A sun tracker's body turns on a shaft that stands still on its tripod, outdoors in rain and dust; we need 300 of these shafts a year. Measured up from the tripod's top face, which is 80 mm across with a 32 mm bore 5 mm deep and four 6.6 mm holes on a 65 mm circle, a lip seal for a 30 mm shaft sits at 12 to 19 mm, a 25 mm bore ball bearing at 31 to 43 mm, and the floor of a hub's 25 mm socket, 2.5 mm deep, at 64.5 mm. The hub has an M10 thread on its axis and two 4.02 mm holes on an 18 mm circle, a plate with a 34 mm bore turns 10 mm above the tripod's face, and the shaft carries 345 N down and 18 N m of torque.

The seal runs on this part in the rain, so I turn it from 303 stainless, with all diameters on one axis. A 31.96 mm pilot centres it in the tripod. The 80 mm flange is 9 mm thick, which leaves 1 mm under the turning plate and takes four M6 threads for screws from below.

Above it the shaft is 30 mm for the seal, then steps to 25.01 mm so that the bearing's inner ring is pressed on against a shoulder. The end is 24.96 mm, so the ring slides over it freely and the end fits the hub's socket.

An M10 screw goes up through an 11 mm bore, its head sunk 10 mm into the pilot's face. At 22 kN it holds 22 kN × 0.15 × 8.75 mm = 29 N m by friction, against 18 N m. Two seats in the end take 4 mm dowels that clock the hub.

The part in build123d (millimetres):

```python
"""Azimuth shaft, flange down; z = 0 lies 42 mm above the tripod's top face."""

import math
from build123d import *

CLEAR = {2: 2.4, 2.5: 2.9, 3: 3.4, 4: 4.5, 5: 5.5, 6: 6.6, 8: 9, 10: 11}
COUNTERBORE = {4: 7.5, 6: 11, 10: 17.5}
SLIP = 0.04  # what a spigot or journal is under its bore
PRESS = {4: 0.02, 10: 0.03}  # what a reamed hole is under its dowel
SEAT_OVER = 0.01  # what a k5 seat is over its bearing's bore
LEAD_IN = 0.5
EDGE = 0.3
COLUMN_FLANGE_D = 80
COLUMN_TOP = 170
COLUMN_CIRCLE, COLUMN_PILOT_D = 65, 32
NECK_FACE = 206
SPIGOT_L = 6
BOSS_TOP = 3
HUB_FROM = 20
ELEVATION_GAP, AZIMUTH_GAP = 134, 180  # degrees
FLAG_EDGE, AZIMUTH_EDGE = (180 - gap / 2 for gap in (ELEVATION_GAP, AZIMUTH_GAP))  # the second, 90 degrees, is where the first M6 thread stands
SPRING_H = 2
SHAFT_D = 25
SHAFT_CIRCLE = 18
DOWEL_D = 4
DOWEL_L = 10
DOWEL_OUT = 4
NECK_ZERO = NECK_FACE + SPIGOT_L
NECK_BEARING = (25, 47, 12)
NECK_SEAL = (30, 40, 7)
NECK_BEARING_Z = BOSS_TOP - SPRING_H - NECK_BEARING[2]
AZIMUTH_FLANGE_T, AZIMUTH_PILOT_L, HUB_SOCKET_L = 9, 3, 2.5
DRAW_SCREW_D = 10
DRAW_SCREW_Z = -35
DOWN = (Align.CENTER, Align.CENTER, Align.MAX)
FLIP = Rot(180, 0, 0)


def outline(points, plane=Plane.XY, corner=fillet):
    """A closed sketch through the points; a third number rounds that corner, or chamfers it."""
    with BuildSketch(plane) as sketch:
        Polygon(*(point[:2] for point in points), align=None)
        for x, y, *size in points:
            if size:
                corner(sketch.vertices().sort_by_distance((x, y, 0))[0], *size)
    return sketch.sketch


def turned(points, mode=Mode.ADD, corner=chamfer):
    """Revolves a half section (radius, height, chamfer) about z."""
    revolve(outline(points, Plane.XZ, corner), Axis.Z, mode=mode)


def hole(d, depth):
    """A hole that goes down from each current location."""
    Cylinder(d / 2, depth, align=DOWN, mode=Mode.SUBTRACT)


def counterbored(d, depth, sunk):
    hole(CLEAR[d], depth)
    hole(COUNTERBORE[d], sunk)


def polar(radius, angle):
    return radius * math.cos(math.radians(angle)), radius * math.sin(math.radians(angle))


def ring_of(circle, count, z=0, start=0):
    """Places on a bolt circle."""
    return [Pos(*polar(circle / 2, start + 360 * k / count), z) for k in range(count)]


def dowel_seats():
    """Press seats for dowels, at the current locations."""
    hole(DOWEL_D - PRESS[DOWEL_D], DOWEL_L - DOWEL_OUT + 0.6)


AZIMUTH_FOOT, AZIMUTH_TOP = COLUMN_TOP - NECK_ZERO, HUB_FROM + HUB_SOCKET_L

pilot, seat, end = (COLUMN_PILOT_D - SLIP) / 2, (NECK_BEARING[0] + SEAT_OVER) / 2, (SHAFT_D - SLIP) / 2
bottom, flange, seat_top = AZIMUTH_FOOT - AZIMUTH_PILOT_L, AZIMUTH_FOOT + AZIMUTH_FLANGE_T, NECK_BEARING_Z + NECK_BEARING[2]
with BuildPart() as shaft:
    turned([(0, bottom), (pilot, bottom, LEAD_IN), (pilot, AZIMUTH_FOOT), (COLUMN_FLANGE_D / 2, AZIMUTH_FOOT, EDGE), (COLUMN_FLANGE_D / 2, flange, EDGE),
            (NECK_SEAL[0] / 2, flange), (NECK_SEAL[0] / 2, NECK_BEARING_Z, LEAD_IN), (seat, NECK_BEARING_Z), (seat, seat_top), (end, seat_top + 1),
            (end, AZIMUTH_TOP, LEAD_IN), (0, AZIMUTH_TOP)])
    with Locations(Pos(0, 0, bottom) * FLIP):
        counterbored(DRAW_SCREW_D, AZIMUTH_TOP - bottom, DRAW_SCREW_Z - bottom)
    with Locations(ring_of(SHAFT_CIRCLE, 2, AZIMUTH_TOP)):
        dowel_seats()
    with Locations(ring_of(COLUMN_CIRCLE, 4, flange, AZIMUTH_EDGE)):
        hole(6, AZIMUTH_FLANGE_T)

result = shaft.part
```
